Design the screwed cap that closes the collision sensor of a welding robot and holds its spring and switch. Depths are from the top face of the sensor's housing.

The housing has an M56 × 1.5 thread from the top down. An insulator lies flat on the top face, so nothing may stand above it. The spring, 40 mm outside and 33.6 mm inside diameter, must end at a depth of 10 mm; it pushes up with 200 N at rest and about 240 N fully pressed. In a hard collision a piston, 51 to 54 mm in diameter at its rim, strikes the cap at the same depth.

The switch has an M5 threaded body, 8 mm long, whose top is at 4 mm depth and whose axis is at radius 22.8 mm. Its leads run to the middle and up. A flexible cable, about 16 mm thick, passes through the centre and sways by about 6 mm when the torch tips. Yearly quantity 1,000.

The cap is a threaded disc, 10 mm thick, turned from 7075 aluminium bar. With its top flush, its lower face lies at exactly the depth that the spring and piston ask for, so one face sets the spring's length and stops the piston.

A 30 mm hole in the middle leaves 7 mm a side for the swaying cable. Round it a lip, 33 mm in diameter and 2 mm deep, enters the spring and centres it.

The switch screws into an M5 hole at radius 22.8 mm. A slot 7 mm wide and 6 mm deep runs from there into the centre hole. The switch's top lies sunk in it, and the leads reach the middle without rising above the face. That leaves 4 mm of thread for the switch.

The insulator above allows no hexagon, so two blind holes of 4.2 mm on a 44 mm circle take a pin spanner. They lie at right angles to the slot.

The part in build123d (millimetres):

```python
"""Sensor cap.

Z points up. The housing's top face lies at Z = -3, under the 3 mm insulator, so a depth of 10 mm is at Z = -13.
"""

import math
from build123d import *

def polar(radius, angle, centre=(0, 0)):
    return (centre[0] + radius * math.cos(math.radians(angle)), centre[1] + radius * math.sin(math.radians(angle)))


def ring(count, circle, start=0, centre=(0, 0)):
    """Places on a bolt circle."""
    return [polar(circle / 2, start + 360 * k / count, centre) for k in range(count)]


INSULATION = 3
HOLDER_TOP = -48
SPRING_FITTED = 32
SWITCH_AT = (-22.8, 0)
TOP = Plane.XY
MIDDLE = [(0, 0)]


def about(plane, spot):
    return Plane(plane.from_local_coords((*spot, 0)), plane.x_dir, plane.z_dir)


def rounded(corners):
    """The edges of a polygon whose corners (u, v, radius) are rounded."""
    ends = []
    for before, corner, after in zip(corners[-1:] + corners[:-1], corners, corners[1:] + corners[:1]):
        at = Vector(*corner[:2])
        if len(corner) < 3 or not corner[2]:
            ends.append([at])
            continue
        a, b = (Vector(*before[:2]) - at).normalized(), (Vector(*after[:2]) - at).normalized()
        half = math.acos(a.dot(b)) / 2
        run = corner[2] / math.tan(half)
        ends.append([at + a * run, at + (a + b).normalized() * corner[2] * (1 / math.sin(half) - 1), at + b * run])
    edges = []
    for here, following in zip(ends, ends[1:] + ends[:1]):
        if len(here) == 3:
            edges.append(Edge.make_three_point_arc(*here))
        edges.append(Edge.make_line(here[-1], following[0]))
    return edges


def outline(corners):
    return Face(Wire(rounded(list(corners))))


def rect(u0, u1, v0, v1, radius=0):
    radii = radius if isinstance(radius, (tuple, list)) else [radius] * 4
    return outline((*spot, r) for spot, r in zip([(u0, v0), (u1, v0), (u1, v1), (u0, v1)], radii))


def disc(d, spot=(0, 0)):
    return Face(Wire.make_circle(d / 2, about(TOP, spot)))


def prism(plane, sketch, start, end, edge=0):
    """A sketch drawn out from one height to another; edge rounds both rims, or (start, end) each."""
    solid = Solid.extrude(plane.offset(start) * sketch, plane.z_dir * (end - start))
    for height, radius in zip((start, end), edge if isinstance(edge, tuple) else (edge, edge)):
        if radius:
            solid = solid.fillet(radius, [e for e in solid.edges() if abs(plane.to_local_coords(e @ 0.5).Z - height) < 0.001])
    return solid


def pocket(plane, sketch, start, end, edge=0):
    add(prism(plane, sketch, start, end, edge), mode=Mode.SUBTRACT)


def bore(plane, d, mouth, floor, spots=MIDDLE):
    add([prism(plane, disc(d, spot), mouth, floor) for spot in spots], mode=Mode.SUBTRACT)


def turn(plane, profile, mode=Mode.ADD):
    """Revolves a profile of (diameter, height, corner radius) about the plane's normal."""
    upright = Plane(plane.origin, plane.x_dir, -plane.y_dir)
    revolve(upright * outline((d / 2, *rest) for d, *rest in profile), Axis(plane.origin, plane.z_dir), mode=mode)


CAP_THREAD = 56
PISTON_FLOOR = HOLDER_TOP + 3
SPRING_TOP = PISTON_FLOOR + SPRING_FITTED
SPANNER_HOLES = ring(2, 44, 90)
SENSOR_CAP = [(30, SPRING_TOP - 2), (33, SPRING_TOP - 2), (33, SPRING_TOP), (CAP_THREAD - 2, SPRING_TOP), (CAP_THREAD, SPRING_TOP + 1), (CAP_THREAD, -INSULATION - 1),
              (CAP_THREAD - 2, -INSULATION), (30, -INSULATION)]
LEAD_SLOT = rect(-26, -10, -3.5, 3.5, 3.2)
SLOT_FLOOR = -9

with BuildPart() as cap:
    turn(TOP, SENSOR_CAP)
    pocket(TOP, LEAD_SLOT, -INSULATION, SLOT_FLOOR)
    bore(TOP, 5, SLOT_FLOOR, SPRING_TOP, [SWITCH_AT])
    bore(TOP, 4.2, -INSULATION, -INSULATION - 4, SPANNER_HOLES)  # for a pin spanner

result = cap.part
```
